- The pin on which a bell crank of a mower's deck lift turns. It is fixed to the crank and turns in the frame.
- Datum: the crank's outer face.
- Crank: 10 mm plate inboard of the datum, with a 12.1 mm hole.
- Frame bush: bronze, 18 mm bore that closes by 0.04 mm when pressed in, from 0.3 to 51.7 mm outboard.
- Room: a frame rail lies 14 mm below the pin's axis, out to 60 mm outboard. From 87 mm outboard a track runs beneath the pin, at its closest 14.8 mm from the axis.
- Worst load, with the deck jammed: 2.5 kN horizontally on the crank in a plane 16 mm outboard, and 2.5 kN vertically in a plane 26 mm inboard.
- Swings 58°, slowly and seldom.
- Rain and grass juice; must come out with hand tools.
- 1,200 a year.

The crank's 12.1 mm hole leaves a 12 mm neck, and that is the weak section. The two forces bend it with 40 and 65 N m, together 76 N m. Without help from the clamped faces that is 450 MPa, above the yield of S355. I use 42CrMo4 as hardened and tempered bar, at about 750 MPa. Bare, it would rust and seize in the crank and the bush, so it is zinc-plated.

The journal is 17.9 mm across and 52 mm long, 0.6 mm longer than the bush. A nut can pull the crank hard against the shoulder while the pin stays free to turn in the bush. The neck is plain for 8.5 mm, so the thread barely enters the crank, and then M12 to 27 mm for a locknut.

Turning from hexagon bar gives the 22 mm head without milling. The head is 8 mm high and ends 27 mm short of the track. The pin must move 79 mm outward to leave the bush, so it draws out over the track: the head's corners reach 12.7 mm from the axis and pass it with 2 mm to spare. They clear the rail by 1.3 mm, which leaves no room for a socket; an open-ended spanner from above holds the head.

The model, in CadQuery:

```python
"""Pivot bolt."""

import math
import cadquery as cq

def tan(a): return math.tan(math.radians(a))


BOSS_L = 50
PIN_D = 18
PIN_HEX = 22
PIN_HEAD = 8
PIN_THREAD = 27


def turned(outside):
    """Round piece from its outer profile, (diameter, z) with z rising."""
    points = [(0, outside[0][1])] + [(d / 2, z) for d, z in outside] + [(0, outside[-1][1])]
    return cq.Workplane("XZ").polyline(points).close().revolve(360, (0, 0, 0), (0, 1, 0))


def pin_profile(grip):
    """Shank of a shoulder bolt: M12 that runs out in a plain 12 inside the crank, then the journal, which allows for the 0.04 that a bush closes when pressed in."""
    return [(9.6, -PIN_THREAD), (12, 1.2 - PIN_THREAD), (12, 0), (PIN_D - 0.7, 0), (PIN_D - 0.1, 0.3), (PIN_D - 0.1, grip)]


LONG_GRIP = BOSS_L + 2
grip = LONG_GRIP

head = (
    cq.Workplane("XY")
    .workplane(offset=grip)
    .polygon(6, PIN_HEX / math.cos(math.radians(30)))
    .extrude(PIN_HEAD)
)

result = (
    turned(pin_profile(grip))
    .union(head)
    .intersect(turned([(30, -PIN_THREAD), (30, grip + PIN_HEAD - (30 - PIN_HEX + 1) / 2 * tan(30)), (PIN_HEX - 1, grip + PIN_HEAD)]))
)
```
